This shaft takes torque from a spur gear to the belt wheel of a crawler track. Positions run along it from the wheel's middle; the gear is on the minus side.

- Wheel: 17 mm bore, from -22 to 22; key 5 x 5 x 25.
- Gear: 13 mm bore, from -43 to -35; key 5 x 5 x 8, slid in from the end.
- Bearings, 15 mm bore: -33.7 to -26.7, and 28.2 to 33.2. The second comes with a side plate that is pushed on by hand.
- Seals for a 15 mm shaft: -26.7 to -22.7, and 23 to 28.
- Circlip DIN 471, 15 x 1, outside the second bearing.
- Covers begin at -43.5 and 36.8.
- 14 N m rated, 20 N m peak; 950 N at the gear's teeth; about 1,000 N on the wheel.
- Wet pipe; 36 a year.

Both seals run directly on the shaft, so it is 420 stainless, turned in a collet, hardened to 48 to 52 HRC once its keyways are milled, and ground between centres. Left soft, it would soon be grooved by the lips and the pipe's grit.

The diameters step down from the middle: 17.03 mm under the wheel for a press fit, 15 mm for bearings and seals, 13.01 mm for the gear. Each piece passes over the smaller seats without scraping them. The gear-side bearing seat is 15.01 mm, a tight fit. The other is a plain 15 mm, because that plate goes on by hand, and a groove 14.3 mm across takes its circlip.

The gear end is the weakest place. A keyway 3 mm deep leaves at least a 10 mm core in the 13 mm seat. At 20 N m that core alone sees 20,000 / 196 = 102 MPa of shear.

The gear's keyway runs out at the shaft's end, so the key slides in after the side plate is on. The shaft is 79 mm long and stays 0.5 and 0.8 mm clear of the covers.

The part in CadQuery (millimetres):

```python
"""Drive shaft."""

import cadquery as cq

BEARINGS = {"688": (8, 16, 5), "6000": (10, 26, 8), "6001": (12, 28, 8), "6802": (15, 24, 5), "6804": (20, 32, 7), "6805": (25, 37, 7), "6807": (35, 47, 7), "6902": (15, 28, 7)}  # all 2RS, clearance C3
LEAD_IN = 0.5  # chamfer of seats and shaft ends
PRESS = 0.03
K5 = 0.01
WHEEL_W = 44
SIDE_IN = 23
SPUR_W = 8
SPUR_X = -43
SEAT_DEPTH = 10.2
WHEEL_KEY = (5, 5, 25)
GEAR_KEY = (5, 5, 8)
WHEEL_SEAT = 17
GEAR_SEAT = 13


def cylinder(d, start, end):
    return cq.Workplane("XY", origin=(0, 0, start)).circle(d / 2).extrude(end - start)


KEY_DEPTH = {2: (1.2, 1), 3: (1.8, 1.4), 5: (3, 2.3), 8: (4, 3.3)}  # DIN 6885: in the shaft, in the hub


def shaft_keyway(d, key, middle, run_out=0):
    """Its round ends lie beyond the key; run_out takes it on to the shaft's end, either way."""
    width, _, length = key
    bottom = d / 2 - KEY_DEPTH[width][0]
    return (
        cq.Workplane("YZ", origin=(bottom, 0, middle + run_out / 2))
        .slot2D(length + abs(run_out) + width, width, 90)
        .extrude(d - bottom)
    )


def make_drive_shaft():  # z runs along the shaft from the wheel's middle, with the gear at minus; k5 on the gear side and j5 on the outer, whose plate is pushed on by hand
    d, clip, half, hub, gear = BEARINGS["6802"][0], SIDE_IN + SEAT_DEPTH, WHEEL_W / 2, WHEEL_SEAT + PRESS, GEAR_SEAT + K5
    gear_seat = cylinder(gear, SPUR_X, SPUR_X + SPUR_W).faces("<Z").edges().chamfer(LEAD_IN)
    inner_seat = cylinder(d + K5, SPUR_X + SPUR_W, -half).faces("<Z").edges().chamfer(0.3)
    wheel_seat = cylinder(hub, -half, half).faces("<Z or >Z").edges().chamfer(LEAD_IN)
    outer_seat = cylinder(d, half, clip + 2.8).faces(">Z").edges().chamfer(LEAD_IN)
    groove = cq.Workplane("XY", origin=(0, 0, clip)).circle(d).circle(14.3 / 2).extrude(1.1)  # for a circlip DIN 471
    return (
        gear_seat.union(inner_seat)
        .union(wheel_seat)
        .union(outer_seat)
        .cut(groove)
        .cut(shaft_keyway(WHEEL_SEAT, WHEEL_KEY, 0))
        .cut(shaft_keyway(GEAR_SEAT, GEAR_KEY, SPUR_X + GEAR_KEY[2] / 2, run_out=-1))
    )


result = make_drive_shaft()
```
